The boom of a mini excavator is a welded box. This part is its rear wall, between two side plates. 500 a year.

Datum: the foot pin, with the boom raised.
- The side plates' inner faces are 74 mm apart. Their rear edge rises from the foot, bends forward on a radius of 200 mm centred 170 mm ahead and 737 mm up, and ends 765 mm ahead and 1,180 mm up.
- A sleeve of 45 mm diameter turns on the foot pin and joins the side plates.
- Four 12 mm hoses enter the boom from behind, 200 mm up. Two leave again just above the bend. The other two run on inside to the tip, and are clipped to this wall. Stock grommets fit 45 mm holes in 5 to 6 mm plate.
- The box takes 2.76 kNm of twist from the swing, down to the foot pin, besides digging loads.
- Outdoors, in all weathers.

Twist is what a box carries well and an open channel badly, so this wall has to run unbroken from the tip to the foot. Its lower end reaches the sleeve and is welded to it, which keeps the box closed down to the pin.

It is a 74 mm wide strip of S355, 6 mm thick, laser-cut and bent once. That is the thickest plate the grommets take. The strip lies 3 mm or more inside the side plates' edges. At the bend it is 3 mm, so the outer radius is 197 mm, and the step holds the weld.

Two 45 mm holes pass the hoses. Each leaves 14.5 mm of plate on either side. The lower one is 200 mm up the straight. The upper one is centred 45 mm past the bend, so its edge stays 22 mm clear and isn't pulled oval in bending. Two 8 mm holes for the hose clips lie 44 mm apart, 530 mm past the bend.

The model, in OpenSCAD:

```openscad
// Boom back. The origin is the foot pin; -x is ahead, y is up and z runs across the machine.

$fn = 96;

SLEEVE_D = 45;
WELD_GAP = 0.3;
HOSE_HOLE = 45;
BOOM_X = 45;
SIDE_T = 8;
FLANGE_T = 6;
INSET = 3;
KNEE = [-170, 737];
KNEE_R = 200;
KNEE_STEPS = 72;

function polar(length, angle) = length * [cos(angle), sin(angle)];

function heading(a, b) = atan2(b.y - a.y, b.x - a.x);

// The common tangent of two circles [centre, radius]; a negative radius is a hollow.
function tangent(first, second) =
    let (
        a = first[0], ra = first[1],
        b = second[0], rb = second[1],
        right = heading(a, b) - asin((rb - ra) / norm(b - a)) - 90
    )
    [a + polar(ra, right), b + polar(rb, right)];

// The knee's arc from a to b.
function knee_arc(a, b) =
    let (
        radius = norm(a - KNEE),
        start = heading(KNEE, a),
        end = heading(KNEE, b)
    )
    [for (i = [0 : KNEE_STEPS]) KNEE + polar(radius, start + (end - start) * i / KNEE_STEPS)];

// Places children on the sheet, at a distance from a toward b: x across the machine, y back toward a.
module along(a, b, distance) {
    translate(a + polar(distance, heading(a, b)))
        rotate([90, 0, heading(a, b)])
            rotate(90)
                children();
}

// A round cutter through the sheet.
module hole(d) {
    cylinder(h = 4 * FLANGE_T, d = d, center = true);
}

SLEEVE_HOLE = SLEEVE_D + WELD_GAP;
BOOM_TOP = [-765, 1180];
BOOM_HEEL = [[0, 0], SLEEVE_HOLE / 2 + FLANGE_T]; // the sheet's lower end lies against the foot's sleeve, and is welded to it
BOOM_BACK = [BOOM_HEEL, [KNEE, KNEE_R - INSET], [BOOM_TOP - [0, INSET], 0]];
HOSE_CLIP = [22, -485];

// Outer and inner faces of the bent sheet
lower = tangent(BOOM_BACK[0], BOOM_BACK[1]);
upper = tangent(BOOM_BACK[1], BOOM_BACK[2]);
heel = lower[0];
knee_start = lower[1];
knee_end = upper[0];
top = upper[1];

inside = [for (c = BOOM_BACK) [c[0], c[1] - FLANGE_T]];
lower_in = tangent(inside[0], inside[1]);
upper_in = tangent(inside[1], inside[2]);
heel_in = lower_in[0];
knee_start_in = lower_in[1];
knee_end_in = upper_in[0];
top_in = upper_in[1];

module part() {
    linear_extrude(height = 2 * (BOOM_X - SIDE_T), center = true)
        polygon(concat(
            [heel],
            knee_arc(knee_start, knee_end),
            [top, top_in],
            knee_arc(knee_end_in, knee_start_in),
            [heel_in]
        ));
}

module hose_entry() {
    along(heel, knee_start, 200) hole(HOSE_HOLE);
}

module hose_exit() {
    along(knee_end, top, 45) hole(HOSE_HOLE);
}

module hose_clips() {
    along(knee_end, top, 45)
        for (side = [-1, 1])
            translate([side * HOSE_CLIP.x, HOSE_CLIP.y]) hole(8);
}

difference() {
    part();
    hose_entry();
    hose_exit();
    hose_clips();
}
```
